Rain and spray must not enter the toggle switch under a trailer jack's motor. We want a flexible seal over its lever, 20,000 a year.

Datum: the panel's outer face, on the switch's axis; depths run outwards, which is downwards. A nut, 15 mm across flats and 2.5 mm thick, lies on the panel. The switch's threaded neck, 12 mm in diameter, ends at 6 mm. The lever pivots at 4 mm, is at most 5.8 mm thick, ends at 22 mm and swings 14° to each side. A spring in the switch centres it, and the seal must not hold it over.

Users press it with a thumb, often with cold hands. Sun and ozone reach it all year.

EPDM stands sun, ozone and water, and stays soft in the cold. Compression moulding suits a small rubber piece.

From the panel outwards the boot does three jobs. A skirt with an 18 mm bore covers the nut, whose corners measure 17.3 mm. Next, a thicker band with a 10.7 mm bore is stretched over the 12 mm neck; this grip seals and holds the boot without a clamp. Last comes a closed sleeve round the lever, with a wall of about 1.4 mm so that it bends easily and the switch's spring can centre it.

The sleeve's bore is a little over 6 mm, close round the 5.8 mm lever, so the thumb feels the lever and not loose rubber. At 24 mm overall, 0.6 mm is left beyond the lever's tip.

Inside and outside, every step narrows towards the closed end, so the boot strips off a plain core.

The model, in OpenSCAD:

```openscad
// Switch boot. Origin on its rim; it covers the panel nut and grips the switch's neck.

$fn = 96;

BOX_WALL = 2;
NECK_D = 12;
NECK_L = 8;
PANEL_NUT_T = 2.5;
BOOT_L = 24;

function unit(v) = v / norm(v);

// The arc of radius r that rounds corner p between its neighbours a and b
function corner_arc(a, p, b, r) =
    let (
        u = unit(a - p),
        v = unit(b - p),
        half = acos(u * v) / 2,
        centre = p + unit(u + v) * r / sin(half),
        start = p + u * r / tan(half) - centre,
        from = atan2(start[1], start[0]),
        sweep = sign(cross(v, u)) * (180 - 2 * half),
        steps = ceil($fn * abs(sweep) / 360)
    )
    [for (i = [0 : steps])
        let (angle = from + sweep * i / steps)
        centre + r * [cos(angle), sin(angle)]];

// An outline through [x, y] or [x, y, corner radius]
function rounded(points) =
    let (
        n = len(points),
        corners = [for (p = points) [p[0], p[1]]]
    )
    [for (i = [0 : n - 1])
        each len(points[i]) > 2
            ? corner_arc(corners[(i + n - 1) % n], corners[i], corners[(i + 1) % n], points[i][2])
            : [corners[i]]];

// A solid of revolution through [radius, z] or [radius, z, corner radius]
module turned(points) {
    rotate_extrude()
        polygon(rounded(points));
}

nut = -PANEL_NUT_T - 0.2;
neck = BOX_WALL - NECK_L;
grip = NECK_D / 2 - 0.65;

turned([
    [9, 0], [10.5, 0], [10.5, nut - 1.5, 1.5], [grip + 2, nut - 1.5, 0.5],
    [grip + 2, neck - 1.6, 1.2], [4.7, neck - 1.6, 0.5], [4.5, -BOOT_L, 3.5], [0, -BOOT_L],
    [0, 1.4 - BOOT_L], [3.1, 1.4 - BOOT_L, 2.2], [3.3, neck - 0.2], [grip, neck - 0.2],
    [grip, nut], [9, nut],
]);
```
